Forty threaded fixings a year hold the door of an outdoor electrical cabinet shut against its foam seal. Each sits in a 10.3 mm hole in a 4 mm steel frame, within a 14 mm hole in the foam, which is 4 mm thick and seals well when squeezed by 25 to 35%; an M5 x 10 screw comes through the 3 mm door from outside. The fitter tightens by feel, so the foam must not be crushed, and rain that creeps along the screw must not reach the electrics behind the frame.

Two things decide the shape: how far the door may close, and where water in the thread can go.

A head 13 mm across stands 2.8 mm proud of the frame. The door lands on it metal to metal with the 4 mm foam squeezed by 30%, however hard the screw is tightened. The head passes through the foam's hole with 0.5 mm all round and can't slip through the frame.

The shank is 10 mm across and 14 mm long, so 10 mm stand behind the frame. From the head, the M5 thread runs 10 mm deep and the drilling 13 mm, which leaves 3.8 mm of solid steel at the bottom. Water in the thread therefore stays outside. The screw uses 7 mm of the thread.

Water can also creep under the head and along the shank, which has 0.15 mm all round in the frame's hole. The weld closes that gap: it must run unbroken round the shank, behind the frame, where it's clear of the foam.

S235 turns in one chucking, welds to the frame and is painted with it.

The model, in CadQuery:

```python
"""Door boss."""

import cadquery as cq

GASKET_GAP = 2.8
DOOR_BOSS_D, DOOR_BOSS_L, DOOR_BOSS_HEAD, DOOR_THREAD, DOOR_DRILLED = 10, 14, 13, 10, 13  # blind; its head stops the door at 30% squeeze
DOOR_M = 5

DOOR_BOSS = [(DOOR_BOSS_D - 1, -DOOR_BOSS_L), (DOOR_BOSS_D, 0.5 - DOOR_BOSS_L), (DOOR_BOSS_D, 0), (DOOR_BOSS_HEAD, 0), (DOOR_BOSS_HEAD, GASKET_GAP)]


def half_section(points):
    """What is revolved about z, from (diameter, z) points."""
    return cq.Workplane("XZ").polyline([(d / 2, z) for d, z in points]).close()


boss = half_section([(0, -DOOR_BOSS_L), *DOOR_BOSS, (0, GASKET_GAP)]).revolve(360, (0, 0), (0, 1))

top = cq.Workplane("XY", origin=(0, 0, GASKET_GAP))
boss = boss.cut(top.circle(DOOR_M / 2).extrude(-DOOR_THREAD))
boss = boss.cut(top.circle((DOOR_M - 0.8) / 2).extrude(-DOOR_DRILLED))

result = boss
```
